This is the rear half of a toy robot's shoulder housing, which joins torso and upper arm. Datum: the lift hinge's axis on the seam with the front half; the torso lies toward -x.

- Torso: side at x = -23, with a 10.3 bore through a 2 mm wall. Behind the wall is room for a flange 14.6 across and 1.9 thick, then a 10 x 1.5 O-ring 5.3 from the side, then a second 10.3 bearing 10.6 to 12 in.
- Upper arm: a 6.7 thick disc with ratchet teeth to 10.7 radius and a 7.5 bore. The arm is 16 wide and swings 76° each way from +x.
- Pawl, 8.3 wide and 6.4 thick, slides along x; its 6 mm spring pushes 22 N against a seat at x = -20.6.
- The front half is cemented on along the seam, and a 2.3 screw enters the hinge from behind, under a cap with a 4.7 peg.

A knock can load the torso bearings with 1.8 N m. 120,000 a year.

Splitting the housing on the seam lets it close round arm, pawl and spring, and gives an ABS half that leaves a two-half mould without slides.

The torso end is half of a 10 mm stem with a 14 mm flange, which the torso's wall traps. With its 5 mm bore the joined stem has a section modulus of 92 mm³, so 1.8 N m bends it to 20 MPa, which ABS takes as a knock.

Round the hinge is a barrel 24.4 mm across with a 1.4 mm wall. Its slot opens 123° each way. The arm's half width takes 48° of that at the wall's inner face, 10.8 mm from the hinge, which leaves 75°: with the hinge's play, the slot's ends stop the arm at about its 76°. A thrust ring keeps the arm's disc central. The 7 mm journal seats the screw's head, and its outer end takes the cap's peg.

Two ribs guide the pawl with 0.1 mm a side, and a cross wall seats its spring. The guide is widened by 0.6 mm next to the seam, so the stub of the pawl's gate runs free.

The model, in FreeCAD:

```python
"""Shoulder rear."""

import FreeCAD as App
import Part
from FreeCAD import Vector
from math import copysign, cos, radians, sin, tan

draft = 1  # degrees, on outer faces
rib_draft = 0.6  # degrees, on ribs, bosses and bores
cement_gap = 0.05
clear_d = 2.6
well_floor = 1.6
gate_sink = 0.6
journal_r = 3.5
stem_r = 5
stem_bore_r = 2.5
stem_length = 12.5
stem_wall = 2
pawl_seat = 20.6
pawl_half = (4.15, 3.2)
white_side = 44.5
barrel_x, barrel_r, barrel_half, slot_half, slot_angle = 67.5, 12.2, 16, 3.5, 123

origin = Vector(0, 0, 0)
axis_x = Vector(1, 0, 0)
axis_z = Vector(0, 0, 1)


def oblong(x0, x1, y0, y1, r=0):
    return [(x0, y0, r), (x1, y0, r), (x1, y1, r), (x0, y1, r)]


def polar(r, angle):
    return r * cos(radians(angle)), r * sin(radians(angle))


def corners(outline):
    """Each corner, counter-clockwise, with the directions into and out of it and its radius."""
    if sum(a[0] * b[1] - b[0] * a[1] for a, b in zip(outline, [*outline[1:], outline[0]])) < 0:
        outline = outline[::-1]
    at = [Vector(p[0], p[1], 0) for p in outline]
    return [(p, (p - at[i - 1]).normalize(), (at[(i + 1) % len(at)] - p).normalize(), sum(outline[i][2:]))
            for i, p in enumerate(at)]


def inset(outline, by):
    moved = []
    for p, a, b, r in corners(outline):
        q = p + Vector(-a.y - b.y, a.x + b.x, 0) * (by / (1 + a.dot(b)))
        moved.append((q.x, q.y, r and max(r - by * copysign(1, a.cross(b).z), 0.15)))
    return moved


def contour(outline, z=0):
    ends = []
    for p, a, b, r in corners(outline):
        p = p + Vector(0, 0, z)
        if r:
            half = a.getAngle(b) / 2
            reach = r * tan(half)
            ends.append((p - a * reach, p + (b - a).normalize() * (r / cos(half) - r), p + b * reach))
        else:
            ends.append((p,))
    edges = []
    for here, there in zip(ends, [*ends[1:], ends[0]]):
        if len(here) > 1:
            edges.append(Part.Arc(*here).toShape())
        edges.append(Part.LineSegment(here[-1], there[0]).toShape())
    return Part.Wire(edges)


def pad(outline, z0, z1, lean=draft):
    """An extrusion from z0 to z1 that leans in by its draft."""
    by = tan(radians(lean)) * abs(z1 - z0)
    return Part.makeLoft([contour(outline, z0), contour(inset(outline, by), z1)], True, True)


def prism(outline, z0, z1):
    return Part.Face(contour(outline, z0)).extrude(Vector(0, 0, z1 - z0))


def fin(outline, z0, z1):
    """A rib that has this outline at its tip z0 and thickens toward its root z1."""
    return pad(outline, z0, z1, lean=-rib_draft)


def turned(profile, axis=axis_z, angle=360):
    """A revolve of the outline (radius, length along the axis)."""
    face = Part.Face(contour(profile))
    if axis == axis_x:
        face.rotate(origin, Vector(1, 1, 0), 180)
    else:
        face.rotate(origin, axis_x, 90)
    return face.revolve(origin, axis, angle)


def post(d, z0, z1, lean=rib_draft):
    """A round boss or core pin of diameter d at z0, slimmer toward z1."""
    r1 = d / 2 - abs(z1 - z0) * tan(radians(lean))
    return turned([(0, z0), (d / 2, z0), (r1, z1), (0, z1)])


def sunk(skin, outline, depth, z0, z1):
    """The cutter for a recess that follows a skin, which lies between z0 and z1 there."""
    return fin(outline, z0, z1).cut(skin.translated(Vector(0, 0, -depth)))


def stem(shell, x):
    """Adds half of the shoulder stem that the torso shells trap; x is the torso's side."""
    profile = [(0, 1.5), (stem_r, 1.5), (stem_r, -stem_wall - 0.2), (stem_r + 2, -stem_wall - 0.25),
               (stem_r + 2, -3.7), (stem_r, -3.75), (stem_r, 0.5 - stem_length),
               (stem_r - 0.5, -stem_length), (0, -stem_length)]
    bore = [(0, -stem_length - 1), (stem_bore_r, -stem_length - 1), (stem_bore_r, 3.2), (0, 3.2)]
    shell = shell.fuse(turned(profile, axis_x, 180).translated(Vector(x, 0, 0)))
    return shell.cut(turned(bore, axis_x, 180).translated(Vector(x, 0, 0)))


journal_face = 2.5  # the two halves of a journal meet this far behind the seam
cap_peg_d = 4.7


def journal(shell, top):
    """Adds the half of a screwed journal that takes the screw's head. top is the shell's outer face."""
    mouth = cap_peg_d / 2 + cement_gap
    seat = journal_face + well_floor
    shell = shell.fuse(post(2 * journal_r, journal_face, top - 1, -rib_draft))
    return shell.cut(turned([(0, 0), (clear_d / 2, 0), (clear_d / 2, seat), (mouth, seat),
                             (mouth + 0.011 * (top - seat), top + 1), (0, top + 1)]))


x = white_side - barrel_x


def barrel(t):
    return turned([(0, 0), (barrel_r - t, 0), (barrel_r - t - 0.2, 11.5 - 0.4 * t, 5 - t),
                   (7.8 - 0.4 * t, barrel_half - t), (0, barrel_half - t)])


def flare(t):
    return turned([(0, x + 0.2 + t), (8.7 - t, x + 0.5 + t), (8.7 - t, -13.5, 8),
                   (11.3 - 1.9 * t, -6.5), (0, -3)], axis_x, 180)


half = barrel(0).fuse(flare(0))
half = half.cut([barrel(1.4), flare(1.5)])
half = stem(half, x)

# the pawl's guide and its spring's seat
w, h = pawl_half[0] + 0.1, pawl_half[1] + 0.1
guides = [fin(oblong(x + 1, -11.3, y, y + 1.2), 0, 9) for y in (w, -w - 1.2)]
guides.append(fin(oblong(x + 1, -pawl_seat - 0.03, -w - 0.6, w + 0.6), 0, 9))
guides.append(fin(oblong(x + 1, -11.3, -0.6, 0.6), h, 9))
half = half.fuse([guide.common(flare(0.8)) for guide in guides])
half = half.cut(fin(oblong(-pawl_seat + 1, -11, -w - gate_sink, w + gate_sink), 0.8, 0))  # the pawl's gate runs in this groove

half = half.fuse(turned([(5.2, slot_half), (6.3, slot_half), (6.45, barrel_half - 1), (5.05, barrel_half - 1)]))  # thrust ring
half = journal(half, barrel_half)

slot = prism([(0, 0), *[polar(20, slot_angle * k / 3) for k in range(-3, 4)]], 0, slot_half)
half = half.cut(slot.cut(Part.makeCylinder(8, slot_half)))
half = half.cut(pad(oblong(x + 1.5, x + 8, -2.4, 2.4, 2), 10, 8.2))

# knurl round the cap
skin = barrel(0).rotated(origin, axis_z, 180)  # keeps the seam edge out of the recess
recess = sunk(skin, oblong(8.2, 9.8, -0.3, 0.3), 0.35, 13, barrel_half)
half = half.cut([recess.rotated(origin, axis_z, 360 / 30 * k) for k in range(30)])

# the half behind z = 0
result = half.removeSplitter().mirror(origin, axis_z)
Part.show(result)
```
